- 20 a year, one per robot.
- Keeps the spray of two casters out of the electrics beside them.
- Distances from the axle: the casters' wheels sweep no nearer than 652 mm; the nearest electrical unit ends at 625 mm, and a bare circuit board behind it at 475 mm.
- Stands on a floor plate, 18 mm above the ground, between two steel rails whose inner faces are 434 mm apart.
- One cable crosses above it, its underside at height 102 mm. A deck closes the bay at 117 mm.
- No load but water, grit and the odd rubbing cable.

Only splash has to be stopped, so this is a plain strip of 2 mm DC01 sheet, 434 × 80 mm. It is laser-cut and needs no bend: floor and both rails hold it on three edges, where it is stitched by welding. Two millimetres is enough to weld to thick plate without burning through.

It stands at 645 mm, 6 mm clear of the wheels' sweep and 19 mm from the electrical unit. Its top edge is at 98 mm, which leaves 4 mm under the cable. A cable that sags would chafe on the bare laser-cut edge, so a rubber edge strip for 2 mm sheet, 50 mm long and at most 3 mm thick above the edge, is pushed on where the cable crosses, halfway between the rails. It goes on after powder coating and before the robot is wired, and leaves at least 1 mm under the cable. The gap up to the deck stays open. Spray thrown straight from the wheels meets the sheet, while mist can still drift over, so the units behind must be sealed in their own right. The circuit board, 169 mm behind the sheet, is not, and mist that settles on it can short its tracks. Its designer is asked for a coat of protective lacquer on both faces, with the sockets masked, before the board is fitted. The sheet is powder coated together with the frame.

The model, in build123d:

```python
"""Partition. Keeps the casters' spray out of the electrics bay; one cable passes over it. z is the height above the ground; y = 0 is the sheet's middle, 645 mm from the axle"""

from build123d import *

WALL_T = 2
FLOOR_TOP = 18
FRAME_X = 225
RAIL_T = 8
RAIL_IN = FRAME_X - RAIL_T
PARTITION_TOP = 98  # a rubber edge strip, 50 long, is pushed onto this edge at x = 0, where the cable crosses


def block(xs, ys, zs, mode=Mode.ADD):
    with Locations((sum(xs) / 2, sum(ys) / 2, sum(zs) / 2)):
        Box(abs(xs[1] - xs[0]), abs(ys[1] - ys[0]), abs(zs[1] - zs[0]), mode=mode)


with BuildPart() as part:
    block((-RAIL_IN, RAIL_IN), (-WALL_T / 2, WALL_T / 2), (FLOOR_TOP, PARTITION_TOP))

result = part.part
```
